A dispensing head rides along a beam on four guide blocks, and this piece joins the two past a fixed dust cover. The origin is the middle of the block tops, with x along the beam and z outward. Blocks are centred at (±34, ±40), each with M4 threads on a 26 mm square. The ball nut's housing ends in the same plane, with M5 threads at (±12, ±8). The cover is 120 mm wide and occupies z = 12 to 15. The head's flat back lies at z = 20, with M5 screws at x = 2 and 58, y = ±66. End bumpers meet the carriage at x = ±65. A switch flag needs two M3 threads in the +x end at y = 38 and 50, z = 5. The head's weight tips it with about 8 N m, and the screw pushes with up to 600 N. 120 a year.

The load has to go round the cover's edges, so the carriage is a plate under the cover with two wings beside it. Milling it from one piece of 25 mm 6061-T6, faced on both sides to 20 mm, keeps the wing tops parallel to the guide blocks, with no joint between them.

The plate is 10 mm thick and runs 2 mm under the cover. The wings start at y = ±61, 1 mm outside the cover's edge, and rise to z = 20. They are only 70 mm long, from x = -5 to 65, which takes in the head's four screws. Beyond them the plate narrows to 118 mm and stays behind the cover.

Screw heads for blocks and nut housing are sunk so that they pass under the cover. Tipping by 8 N m across rails 80 mm apart gives 100 N at each rail. The plate's 130 mm length meets the bumpers at both ends.

The part in FreeCAD (millimetres):

```python
"""Head carriage. Here z counts from the beam's back: the block tops, z = 0 in the brief, lie at z = 68."""

import FreeCAD as App
import Part
from FreeCAD import Vector

PITCH = {2.5: 0.45, 3: 0.5, 4: 0.7, 5: 0.8, 6: 1, 8: 1.25, 16: 2}
CLEAR = {2.5: 2.9, 3: 3.4, 4: 4.5, 5: 5.5, 6: 6.6, 8: 9}  # ISO 273 medium
COUNTERBORE = {3: 6, 4: 8, 5: 9.5, 6: 11}
SUNK = 0.4  # of a cap screw's head in its counterbore
DRILL_POINT = 0.3  # height of a 118 degree point over its diameter
HIGH_BAY = 700
HIGH_X = HIGH_BAY / 2
MODULE_W = 120
END_T = 12
SEAT_H = 40
RAIL_Y = 40
BLOCK_H = 28
BLOCK_HOLES = 26
BLOCKS = [(s * 34, t * RAIL_Y) for s in (-1, 1) for t in (-1, 1)]
CARRIAGE_L, CARRIAGE_T, CARRIAGE_Z = 130, 10, SEAT_H + BLOCK_H
WING_Y, WING_W, WING_TOP, X_WING_L = 66, 10, 88, 70
HEAD_SCREWS = [(t * 28, s * WING_Y) for t in (-1, 1) for s in (-1, 1)]
NUT_HOUSING_SCREWS = (24, 16)
BUMPER_H = 3
TRAVEL = 480  # the carriage's stroke along the beam
TRAVEL_FROM = END_T + BUMPER_H + CARRIAGE_L / 2
HEAD_OFFSET = HIGH_X - TRAVEL_FROM - TRAVEL / 2  # of the head from the middle of its carriage
HOUSING_X = TRAVEL_FROM + TRAVEL + CARRIAGE_L / 2 + BUMPER_H
HOME_AT = (HOUSING_X + 30, 44)
FLAG_SCREWS = 12


def corners(a, b=None, about=(0, 0)):
    return [(about[0] + s * a / 2, about[1] + t * (b or a) / 2) for s in (-1, 1) for t in (-1, 1)]


def pair(pitch, other=0, about=0):
    return [(about + s * pitch / 2, other) for s in (-1, 1)]


def block(x, y, z):
    """A block over three spans; a single number is a span about zero."""
    spans = [sorted(s) if isinstance(s, (tuple, list)) else (-s / 2, s / 2) for s in (x, y, z)]
    return Part.makeBox(*(high - low for low, high in spans), Vector(*(low for low, _ in spans)))


def tap(places, m, depth, inward=Vector(0, 0, -1)):
    """A blind thread, its tap drill three pitches deeper."""
    core, end = round(m - PITCH[m], 1), depth + 3 * PITCH[m]
    tools = []
    for place in places:
        tools += [
            Part.makeCylinder(m / 2, depth, place, inward),
            Part.makeCylinder(core / 2, end - depth, place + inward * depth, inward),
            Part.makeCone(core / 2, 0, DRILL_POINT * core, place + inward * end, inward),
        ]
    return tools


def counterbore(places, m, depth, sunk=SUNK):
    down = Vector(0, 0, -1)
    head = m + sunk
    tools = []
    for place in places:
        tools += [
            Part.makeCylinder(COUNTERBORE[m] / 2, head, place, down),
            Part.makeCylinder(CLEAR[m] / 2, depth - head, place + down * head, down),
        ]
    return tools


BLOCK_SCREWS = [spot for centre in BLOCKS for spot in corners(BLOCK_HOLES, about=centre)]
FLAG_BOLTS = pair(FLAG_SCREWS, CARRIAGE_Z + CARRIAGE_T / 2, HOME_AT[1])
wing_l = X_WING_L
screws = [(HEAD_OFFSET + x, y) for x, y in HEAD_SCREWS]

top, wing = CARRIAGE_Z + CARRIAGE_T, (CARRIAGE_L / 2 - wing_l, CARRIAGE_L / 2)

# beyond the wings the plate stays behind the cover
inner_w = MODULE_W - 2
part = block(CARRIAGE_L, inner_w, (CARRIAGE_Z, top))
part = part.fuse(block(wing, 2 * WING_Y + WING_W, (CARRIAGE_Z, top))).removeSplitter()
inner_corners = [
    e for e in part.Edges
    if abs(e.CenterOfMass.x - wing[0]) < 1e-3
    and abs(abs(e.CenterOfMass.y) - inner_w / 2) < 1e-3
    and abs(e.BoundBox.ZLength - CARRIAGE_T) < 1e-3
]
part = part.makeFillet(7, inner_corners)

wings = [block(wing, (s * (WING_Y - WING_W / 2), s * (WING_Y + WING_W / 2)), (top, WING_TOP)) for s in (-1, 1)]
part = part.multiFuse(wings).removeSplitter()

holes = counterbore([Vector(x, y, top) for x, y in BLOCK_SCREWS], 4, CARRIAGE_T)
holes += counterbore([Vector(x, y, top) for x, y in corners(*NUT_HOUSING_SCREWS)], 5, CARRIAGE_T)
holes += tap([Vector(x, y, WING_TOP) for x, y in screws], 5, 10)
holes += tap([Vector(CARRIAGE_L / 2, y, z) for y, z in FLAG_BOLTS], 3, 6, Vector(-1, 0, 0))

result = part.cut(holes).removeSplitter()
Part.show(result)
```
